Two square steel tubes form the mast of a robot, and a tall plastic skirt stands round them. The skirt's top needs a hold at front and rear.
- Tubes: 30 mm square, steel, centres at x -2.5, y ±42.5 (x forward, from the robot's centre), so 55 mm apart inside.
- Skirt feet: one M4 screw each from above, at (120, 0) and (-70, 0). Their undersides are at z 723.
- Load: allow 60 N up or down at either screw, from people pushing the skirt.
- The skirt must not visibly shift; 2 mm at the screw is acceptable.
- 300 a year, indoors. The mast is coated as a whole after this piece is in.

A flat strip between the tubes reaches both feet, so one laser-cut piece does the work of two brackets. It is S235, like the tubes, and is welded to them. Its width of 55 mm fills the space between them, which locates it sideways and gives a joint along each tube.

The front screw governs, at 107.5 mm from the tubes' front faces. With 60 N there, a 55 × 3 mm section sees 6.5 Nm, or 78 MPa, and bends about 1 mm. That meets the 2 mm allowed.

The M4 holes are tapped straight into the 3 mm plate. Four turns of thread are enough for this load, and no nut has to be held inside the skirt. Both holes are plugged while the mast is coated, or the coating would clog their threads. The strip runs 12 mm past each hole, 214 mm in all, and its corners are rounded to 10 mm.

CAD program (OpenSCAD, mm):

```openscad
// Skirt stay. x and y are the robot's; z = 0 is the strip's underside, at z 720 on the robot.

$fn = 96;

MAST_Y = 42.5;
TUBE = 30;
BRACKET_T = 3;
TOP_SCREWS = [[120, 0], [-70, 0]];

front = TOP_SCREWS[0][0];
back = TOP_SCREWS[1][0];

module rounded_rectangle(size, r) {
    offset(r) square([size[0] - 2 * r, size[1] - 2 * r], center = true);
}

// Round holes, cut from the flat.
module holes(points, d) {
    for (p = points) translate(p) circle(d = d);
}

module skirt_stay_flat() {
    difference() {
        translate([(front + back) / 2, 0])
            rounded_rectangle([front - back + 24, 2 * MAST_Y - TUBE], 10);
        holes(TOP_SCREWS, 4);
    }
}

linear_extrude(BRACKET_T) skirt_stay_flat();
```
